- 400,000 a year are needed of this intermediate gear in a robot vacuum's wheel drive. It slows one gear's motion and passes it to the axle.
- Datum: its own fixed 2 mm steel pin; z from the gearcase's inner face. Floor at z = 2, cover at z = 12.
- Driven by a PA6 pinion: 12 teeth, module 0.6, shift +0.3, at z = 6.4 to 11.85, centre distance 17.4.
- Drives a PA6 gear: 42 teeth, module 0.8, shift -0.3, at z = 2.5 to 6.9, centre distance 21.2.
- The driving pinion's own larger gear, radius 11.3, turns at z = 2.6 to 6.4.
- A boss of radius 5.8 round the axle reaches from the cover down to z = 9.
- About 310 rpm; at stall the output teeth carry 45 N.
- Greased, closed case; must run quietly.

Centre distances and mating gears settle the teeth: 46 at module 0.6 on the wheel and 11 at module 0.8 on the pinion, with opposite profile shifts. The positive shift also thickens the roots of the small pinion.

Both mates are PA6, so this gear is acetal. Unlike plastics wear less on each other, and acetal runs well on a steel pin. Moulding makes both sets of teeth in one piece, with no joint to slip.

At stall the pinion sees 45 / (4.4 x 0.8 x 0.3) = 43 MPa, bearable for short stalls.

The wheel lies at z = 7.4 to 11.2, 0.5 mm above the axle gear that it overlaps. The pinion fills z = 2.1 to 7.4. A 4.4 mm hub runs up to 11.85, which leaves 0.25 mm of end play. One face is cored 1.8 mm deep between hub and rim, leaving a 2 mm web, so that the rim cools evenly and stays round.

The model, in build123d:

```python
"""Second gear."""

import math
from build123d import *

DRAFT = 0.6  # default of prism(); this gear's teeth, hub and bore have none
WHEEL_STAGES = [(0.5, 12, 44), (0.6, 12, 46), (0.8, 11, 42)]  # module, pinion, wheel
SHIFT, BACKLASH = 0.3, 0.07  # profile shift of the pinions; thinning of each tooth, in modules
ARM_W = 14
ARM_WALL = 2
GEAR_PIN = 2


def slope(angle):
    return math.tan(math.radians(angle))


def polar(r, angle, about=(0, 0)):
    return about[0] + r * math.cos(math.radians(angle)), about[1] + r * math.sin(math.radians(angle))


def outline(*corners):
    """A sketch through corners (u, v), or (u, v, radius) where they are rounded."""
    points, runs = [Vector(c[0], c[1]) for c in corners], []
    for k, p in enumerate(points):
        r = corners[k][2] if len(corners[k]) > 2 else 0
        a, b = (points[k - 1] - p).normalized(), (points[(k + 1) % len(points)] - p).normalized()
        half = math.acos(max(-1, min(1, a.dot(b)))) / 2
        runs.append([p + a * (r / math.tan(half)), p + (a + b).normalized() * (r / math.sin(half) - r), p + b * (r / math.tan(half))] if r else [p])
    edges = []
    for run, following in zip(runs, runs[1:] + runs[:1]):
        if len(run) > 1:
            edges.append(Edge.make_three_point_arc(*run))
        if (run[-1] - following[0]).length > 1e-6:
            edges.append(Edge.make_line(run[-1], following[0]))
    face = Face(Wire(edges))
    return face if face.normal_at().Z > 0 else -face


def prism(sketch, z0, z1, draft=DRAFT):
    """A sketch extruded from z0 to z1; it narrows by the draft on its way."""
    solid = Solid.extrude(Pos(0, 0, z0) * sketch.face(), (0, 0, z1 - z0))
    walls = [f for f in solid.faces() if abs(f.normal_at().Z) < 0.5]
    return solid.draft(walls, Plane((0, 0, z0), z_dir=(0, 0, z1 - z0)), draft) if draft else solid


def turned(*profile, at=(0, 0)):
    """A profile of (radius, z) corners, revolved about an upright axis."""
    return Pos(*at) * Solid.revolve(Plane.XZ * outline(*profile), 360, Axis((0, 0, 0), (0, 0, 1))).rotate(Axis.Z, 90)


def rod(d, z0, z1, at=(0, 0)):
    return Solid.make_cylinder(d / 2, abs(z1 - z0), Plane((*at, min(z0, z1))))


def teeth(module, count, shift, phase=0):
    """The sketch of a 20 degree involute gear, with a tooth at the angle phase."""
    pitch = module * count / 2
    base, tip, root = pitch * math.cos(math.radians(20)), pitch + module * (0.95 + shift), pitch - module * (1.25 - shift)
    involute = lambda a: math.tan(a) - a
    half = lambda r: math.degrees((math.pi / 2 + 2 * shift * slope(20) - BACKLASH) / count + involute(math.radians(20)) - involute(math.acos(min(base / r, 1))))
    flank, edges = (root, (pitch + root) / 2 + 0.45 * module, tip), []
    for k in range(count):
        middle = phase + 360 * k / count
        up, down = [polar(r, middle - half(r)) for r in flank], [polar(r, middle + half(r)) for r in flank[::-1]]
        edges += [Edge.make_three_point_arc(*up), Edge.make_line(up[2], down[0]), Edge.make_three_point_arc(*down), Edge.make_line(down[2], polar(root, middle + 360 / count - half(root)))]
    return Face(Wire(edges))


def pinion(stage, toward=0):
    return teeth(stage[0], stage[1], SHIFT, toward)


def gear_wheel(stage, toward=180):
    """The larger gear of a stage, with a gap toward its pinion."""
    return teeth(stage[0], stage[2], -SHIFT, toward + 180 / stage[2])


ARM_SPLIT = ARM_W - ARM_WALL


def web_recess(hub, stage, z0, z1):
    """Cores a gear out between its hub and its rim."""
    rim = stage[0] * (stage[2] / 2 - 3.2)
    return turned((hub, z0), (rim, z0), (rim - 0.2, z1), (hub + 0.2, z1))


with BuildPart() as gear:
    add([prism(gear_wheel(WHEEL_STAGES[1]), 7.4, 11.2, 0), prism(pinion(WHEEL_STAGES[2]), ARM_WALL + 0.1, 7.4, 0), rod(4.4, 11.2, ARM_SPLIT - 0.15)])
    add([web_recess(2.6, WHEEL_STAGES[1], 11.2, 9.4), rod(GEAR_PIN + 0.1, 0, ARM_W)], mode=Mode.SUBTRACT)

result = gear.part
```
